This is the lower floor of a small two-level classroom robot car. Positions are in mm from the point under the axle's middle, x rearward and y to the right.

- Five M3 standoffs carry the upper level: (-80, 0), (-7.5, ±16), (16.5, ±42).
- Ball caster below, M3 screws: (-113, 0), (-92, ±12.1).
- Two motor clamps on top, their upright plates at y ±30, M3 screws: (-0.5, ±23.5), (16.5, ±23.5).
- A sensor plate leans on the front edge at x -123, touching from 5 to 9 mm either side of the centreline. Its screw head, 5.6 mm across, is centred at x -124.5, level with the deck.
- The wheels' inner faces are at y ±54.3.
- Loads: each clamp pulls outward with up to 36 N; 25 N comes down the standoff at (-7.5, -16).
- Dry rooms. 3,000 a year, with no tooling money.

Twelve screw holes and a light load suit flat sheet, and laser cutting needs no tool. I choose 2 mm MDF.

The 25 N acts 14 mm from one clamp on a 60 mm span, which gives 268 N mm. Over some 40 mm of board that is 268 / 26.7 = 10 MPa, about a third of what MDF takes. The clamps' pull lies in the plane of the sheet, where it is strongest.

The deck runs from x -123 to 21 and is 103 mm wide at the rear, which leaves 2.8 mm to each wheel. Ahead of a rounded step it narrows to 96 mm, and the nose is chamfered to 53 mm. There is a slot on either side near the front.

Screw holes are 3.4 mm, a medium fit that forgives the laser's kerf. A notch 2 mm deep in the nose clears the sensor plate's screw head. It is 6.3 mm wide, so the plate still bears on straight edge at both sides.

CAD program (build123d, mm):

```python
"""Lower deck."""

import math
from build123d import *

DECK_T = 2
NOSE_X, TAIL_X, STEP_X = -123, 21, -61.5
NOSE_HALF, FRONT_HALF, REAR_HALF = 26.5, 48, 51.5
LOWER_SHOULDER_X = -95.5
SLOT_X, SLOT_Y, SLOT_L, SLOT_W = -96, 34, 11.5, 3.2
HEAD_NOTCH_D = 7  # clears the sensor plate's screw head
M3_CUT = 3.4
NOSE_POST = (-113, 0)
MIDDLE_STANDOFFS = [(-80, 0), (-7.5, -16), (-7.5, 16)]  # they bear the upper level, and are screwed from below only
TAIL_STANDOFFS = [(16.5, -42), (16.5, 42)]  # these are screwed to the upper level too
STANDOFFS = MIDDLE_STANDOFFS + TAIL_STANDOFFS
CASTER_PCD = 28
CASTER_X = NOSE_POST[0] + CASTER_PCD / 2
CASTER_POSTS = [(CASTER_X + CASTER_PCD / 2 * math.cos(math.radians(a)), CASTER_PCD / 2 * math.sin(math.radians(a))) for a in (180, 300, 60)]
ACRYLIC_T = 3
BRACKET_X = NOSE_X - ACRYLIC_T  # the sensor plate's front; its back lies on the noses of both decks, which aim it
SCREW_X = BRACKET_X + ACRYLIC_T / 2
BOX_T = 18
BOX_FACE_Y = 48
BOX_IN_Y = BOX_FACE_Y - BOX_T
BOLT_X = 8
CLAMP_W = 25
CLAMP_FOOT_W = 8
CLAMP_HOLE_Y = 6.5
CLAMP_HOLE_X = (CLAMP_W - CLAMP_FOOT_W) / 2
CLAMP_SCREWS = [(BOLT_X + a * CLAMP_HOLE_X, side * (BOX_IN_Y - CLAMP_HOLE_Y)) for side in (-1, 1) for a in (-1, 1)]


def deck_outline(shoulder_x):
    """Chamfered nose, a rounded step in each side, and a slot on either side."""
    step = REAR_HALF - FRONT_HALF
    with BuildSketch() as outline:
        with BuildLine():
            Polyline((NOSE_X, 0), (NOSE_X, NOSE_HALF), (shoulder_x, FRONT_HALF), (STEP_X - step, FRONT_HALF))
            RadiusArc((STEP_X - step, FRONT_HALF), (STEP_X, REAR_HALF), -step)
            Polyline((STEP_X, REAR_HALF), (TAIL_X, REAR_HALF), (TAIL_X, 0))
            mirror(about=Plane.XZ)
        make_face()
        with Locations((SLOT_X, SLOT_Y), (SLOT_X, -SLOT_Y)):
            SlotOverall(SLOT_L, SLOT_W, mode=Mode.SUBTRACT)
    return outline.sketch


with BuildPart() as deck:
    extrude(deck_outline(LOWER_SHOULDER_X), DECK_T, dir=(0, 0, 1))
    with Locations(*STANDOFFS, *CASTER_POSTS, *CLAMP_SCREWS):
        Hole(M3_CUT / 2)
    with Locations((SCREW_X, 0)):
        Hole(HEAD_NOTCH_D / 2)

result = deck.part
```
